Make a handle for a laboratory temperature probe, held in fingers that may be wet, and often hung above steaming beakers.

Datum: the metal shoulder that the handle's mouth meets, a hexagon 15 mm across flats. From it rises a metal seat: knurled for the first 8 mm, 12.2 to 12.3 mm over the crests, then tapering from 11.7 to 11.3 mm at its end, 25 mm up. On that end stands a cable sleeve, 8 mm long and 6 mm across, with a flange 10.5 mm wide and 1 mm thick at its foot. A pull on the cable must not lift it. The 4 mm cable leaves on the axis through a bought grommet, made for a 7 mm hole in a 2.5 mm wall.

A thermometer, 6 mm thick, hangs 16 mm from the axis. 3,000 a year.

Acetal suits this: it stands steam, and it is springy enough to be pressed over a knurl without cracking. The grip is injection moulded over a core that leaves through the open mouth, so no inside width grows towards the far end.

The bore follows the seat: 12 mm for the first 8 mm, where the knurl bites, then 11.6 to 11.2 mm. Beyond the seat, three ribs start 26 mm up, exactly above the sleeve's 1 mm flange, and reach in to a radius of 4.3 mm. They overlap the flange by about 1 mm and trap it against the metal, so a pull on the cable ends there and not at the wires.

Outside, the grip is 19 mm across and 45 mm long, which clears the thermometer by 3.5 mm. Six shallow flats keep it from turning in wet fingers and leave about 3 mm of wall. The end wall is 2.5 mm, with a 7 mm hole for the grommet.

CAD program (FreeCAD, mm):

```python
"""Probe grip."""

import math

import FreeCAD as App
import Part
from FreeCAD import Vector

GRIP_BORE = 12
GRIP_SEAT = 25
GRIP_KNURL_L, GRIP_PILOT = 8, (11.6, 11.2)  # beyond the knurl the seat steps down and tapers with the grip's draft
GRIP_D, GRIP_H, GRIP_FLUTES, GRIP_CHAMFER = 19, 45, 6, 1
GRIP_WALL = 2.5
GROMMET_HOLE = 7
FERRULE_T = 1
RIB_R, RIB_W, RIB_COUNT = 4.3, 1, 3  # ribs in the grip trap the ferrule's flange against the collar

O, Z = Vector(0, 0, 0), Vector(0, 0, 1)


def face(points):
    """Makes a planar face from its corners."""
    return Part.Face(Part.makePolygon(points + points[:1]))


def turned(*profile):
    """Revolves a closed (radius, z) profile about z."""
    return face([Vector(x, 0, z) for x, z in profile]).revolve(O, Z, 360)


r, bore, roof, (root, end) = GRIP_D / 2, GRIP_BORE / 2, GRIP_H - GRIP_WALL, (d / 2 for d in GRIP_PILOT)
grip = turned((bore, 0), (r - GRIP_CHAMFER, 0), (r, GRIP_CHAMFER), (r - 0.6, GRIP_H), (GROMMET_HOLE / 2, GRIP_H), (GROMMET_HOLE / 2, roof),
              (end - 0.2, roof), (end, GRIP_SEAT - 0.5), (root, GRIP_KNURL_L + 0.5), (bore, GRIP_KNURL_L))
rims = [e for e in grip.Edges if isinstance(e.Curve, Part.Circle) and abs(e.Curve.Center.z - GRIP_H) < 1e-6]
grip = grip.makeFillet(1.5, [max(rims, key=lambda e: e.Curve.Radius)])

# the ribs widen towards the roof by 0.5 degrees a side, rounding their inner corners into cones
rib_z = GRIP_SEAT + FERRULE_T
up = Vector(0, 0, roof - rib_z)
draft = up.z * math.tan(math.radians(0.5))
corners = [
    Vector(RIB_R + 2, RIB_W / 2 + 2.5, rib_z),
    Vector(RIB_R, RIB_W / 2, rib_z),
    Vector(RIB_R, -RIB_W / 2, rib_z),
    Vector(RIB_R + 2, -RIB_W / 2 - 2.5, rib_z),
]
sides = [b - a for a, b in zip(corners, corners[1:])]
rib = face(corners).extrude(up)
flares = []
for i, side in enumerate(sides):
    out = side.cross(Z).normalize() * draft
    a, b = corners[i], corners[i + 1]
    flares.append(face([a, a + up, a + up + out]).extrude(side))
    if i + 1 < len(sides):
        turn = math.degrees(side.getAngle(sides[i + 1]))
        flares.append(face([b, b + up, b + up + out]).revolve(b, Z, turn))
rib = rib.multiFuse(flares).removeSplitter()
for i in range(RIB_COUNT):
    grip = grip.fuse(rib.rotated(O, Z, i * 360 / RIB_COUNT))
grip = grip.removeSplitter()

flute = face([
    Vector(r + 1, -5, 1),
    Vector(r + 1, -5, GRIP_H),
    Vector(r - 1.2, -5, GRIP_H),
    Vector(r - 0.7, -5, 9),
]).extrude(Vector(0, 10, 0))
for i in range(GRIP_FLUTES):
    grip = grip.cut(flute.rotated(O, Z, i * 360 / GRIP_FLUTES))

result = grip.removeSplitter()
Part.show(result)
```
